An encoder chip reads the angle of a motor shaft from a small magnet that turns in front of it. This part carries the magnet on the shaft's end.
- Shaft: steel, 14 mm, with a central hole 6.05 × 2.5 deep in its end face (the datum)
- Magnet: 6 mm across, 2.5 thick
- Chip face 18.5 from the datum; it wants a 1.5 mm air gap
- A fixed collar of 14 mm bore surrounds the space from 1.5 beyond the datum
- 1530 rpm, both ways; no load but its own weight
- Steel close to the magnet would short its field
- 600 a year

The magnet has to stand well away from the steel shaft, so this is a spacer and must not be magnetic. Aluminium 6061 does that and turns quickly from bar.

The chip's face less the air gap sets the length: 18.5 − 1.5 = 17 mm. The magnet lies flush in a pocket of 6.05 × 2.5, which keeps 14.5 mm between its back and the shaft. At the other end a 6 mm stub, 2.3 long, centres the holder in the shaft's hole. It is 0.2 shorter than the hole is deep, so the shoulder seats first and sets the air gap.

A body of 10 mm leaves 2 mm all round inside the collar, and a 2 mm wall round the magnet. Both joints are bonded, since nothing pulls on them.

CAD program (build123d, mm):

```python
"""Magnet holder. Keeps the encoder's magnet away from the steel shaft, which would short its field."""

import math
from build123d import *

MAGNET = (6, 2.5)
HOLDER_D = 10
HOLDER_L = 17
HOLDER_OUTSIDE = [(HOLDER_D, -HOLDER_L, 0.5), (HOLDER_D, 0), (MAGNET[0], 0), (MAGNET[0], MAGNET[1] - 0.2, 0.3)]


def broken(outline, before, after):
    """An outline's corners as (diameter, z), with its chamfers; before and after are the points that it comes from and goes to."""
    points, out = [before, *outline, after], []
    for a, b, c in zip(points, points[1:], points[2:]):
        for other in (a, c) if len(b) == 3 else ():
            length = math.hypot((other[0] - b[0]) / 2, other[1] - b[1])
            out.append((b[0] + (other[0] - b[0]) * b[2] / length, b[1] + (other[1] - b[1]) * b[2] / length))
        out += [b] * (len(b) == 2)
    return out


def half_section(outline):
    """The sketch that a turned piece is revolved from: a closed outline of (diameter, z)."""
    with BuildSketch(Plane.XZ) as section:
        with BuildLine():
            Polyline([(d / 2, z) for d, z in broken(outline, outline[-1], outline[0])], close=True)
        make_face()
    return section.sketch


def solid_section(outline):
    """The same for a piece without a bore."""
    return half_section([(0, outline[0][1]), *outline, (0, outline[-1][1])])


with BuildPart() as holder:
    revolve(solid_section(HOLDER_OUTSIDE), Axis.Z)
    with Locations((0, 0, -HOLDER_L)):
        Hole(MAGNET[0] / 2 + 0.025, MAGNET[1])

result = holder.part
```
